Behind the leaning screen of an indoor kiosk, this part closes the head from its top plate down to its floor, between two side cheeks 547 mm apart. The datum is the upper rear corner, where it meets the top plate. The floor's rear end is 42 mm further back and 498 mm lower. The screen's face leans 26° and lies 100 mm ahead, and the computer's fins reach 60 mm behind that face. Slide supports inside rise to a point 15 mm ahead of the datum and 418 below. Eight clamp screws, in a field 356 mm wide from 107 to 335 mm down the slope, must be reached from behind. A lift-off cover hangs here on four hooks, 1.5 mm thick with 14 mm stems and a 10 mm drop, centred 65 and 305 mm down the slope and 238 mm either side of the middle. A keyboard lead is clipped up over the drawer, 119 mm ahead of the datum and, seen from behind, 197 mm left of the middle. Yearly need: 200.

Two folds are enough to get from the top plate to the floor. The upper panel runs about 370 mm parallel to the screen's face, which leaves about 38 mm of air behind the fins. A deck then slopes back and down, square to the panel, and passes about 12 mm over the slide supports. A 65 mm upright wall closes the rear.

It is 1.5 mm DC01, laser cut and folded on a brake, 547 mm wide to fit between the cheeks, then welded in and coated with the head.

The service opening is 430 x 330 mm, from 20 to 350 mm down the panel, so a driver goes straight onto all eight clamp screws. Beside it are four slots of 3 x 26 mm. Their length takes a hook's 14 mm stem plus 12 mm of lift, 2 mm more than the hook's drop. A 4 mm hole in the deck takes a pressed-in stud for the lead's clip.

The part in CadQuery (millimetres):

```python
"""Head back.

x runs to the rear, y = 0 is the middle and z = 0 the underside of the head's floor.
The datum, the upper rear corner, is CROWN at x = 237.7, z = 497.6.
"""

from math import cos, radians, sin, tan
import cadquery as cq

SHEET = 1.5
WIDTH, DEPTH = 550, 280
WINDOW_R = 10
STUD_D = 4
NOSE_X, NOSE_H, LEAN = -67, 101, 26
FACE_L, BOX_D, BACK_L = 490, 100, 370
INNER_W = WIDTH - 2 * SHEET
UP = cq.Vector(sin(radians(LEAN)), 0, cos(radians(LEAN)))  # along the face, in the side view
AFT = cq.Vector(UP.z, 0, -UP.x)  # square to the face
CREASE = cq.Vector(NOSE_X, 0, NOSE_H)
BROW = CREASE + UP * FACE_L
CROWN = BROW + AFT * BOX_D
NECK = CROWN - UP * BACK_L
TAIL = cq.Vector(DEPTH, 0, NECK.z - (DEPTH - NECK.x) * tan(radians(LEAN)))
HEEL = cq.Vector(DEPTH, 0, 0)
HATCH_S, HATCH_W, HATCH_H = 305, 430, 330
COVER_W = HATCH_W + 48
HOOK_PITCH = 240
HOOK_L = 14
HOOK_DROP = 10
HOOK_SLOT = 3
COVER_LIFT = HOOK_DROP + 2
USB_Y = -197
CLIP_S = 180
HATCH = cq.Plane(origin=CREASE + UP * HATCH_S + AFT * BOX_D, xDir=(0, 1, 0), normal=AFT)
UNDER_DECK = cq.Plane(origin=TAIL, xDir=AFT * -1, normal=UP * -1)  # into the head; x runs forward

# Section of the bent sheet, with sharp corners
top = CROWN - UP * SHEET
neck_in = NECK - (UP + AFT) * SHEET
tail_in = TAIL - cq.Vector(1, 0, tan(radians((90 - LEAN) / 2))) * SHEET
heel_in = HEEL - cq.Vector(SHEET, 0, 0)
section = [HEEL, TAIL, NECK, top, top - AFT * SHEET, neck_in, tail_in, heel_in]


def corners(a, b):
    """The two bend edges through points a and b."""
    return cq.selectors.NearestToPointSelector(a.toTuple()) + cq.selectors.NearestToPointSelector(b.toTuple())


# Bent sheet, inside radius SHEET
back = (
    cq.Workplane("XZ")
    .polyline([(p.x, p.z) for p in section])
    .close()
    .extrude(INNER_W / 2, both=True)
)
back = back.edges(corners(TAIL, neck_in)).fillet(2 * SHEET)
back = back.edges(corners(NECK, tail_in)).fillet(SHEET)

# Hatch window and the slots for the cover's hooks
window = (
    cq.Workplane(HATCH)
    .placeSketch(cq.Sketch().rect(HATCH_W, HATCH_H).vertices().fillet(WINDOW_R))
    .extrude(-SHEET)
)
slots = (
    cq.Workplane(HATCH)
    .center(0, COVER_LIFT / 2)
    .rarray(COVER_W - SHEET, HOOK_PITCH, 2, 2)
    .rect(HOOK_SLOT, HOOK_L + COVER_LIFT)
    .extrude(-SHEET)
)

# Stud hole in the deck
stud = cq.Workplane(UNDER_DECK).center(CLIP_S, USB_Y).circle(STUD_D / 2).extrude(SHEET)

result = back.cut(window).cut(slots).cut(stud)
```
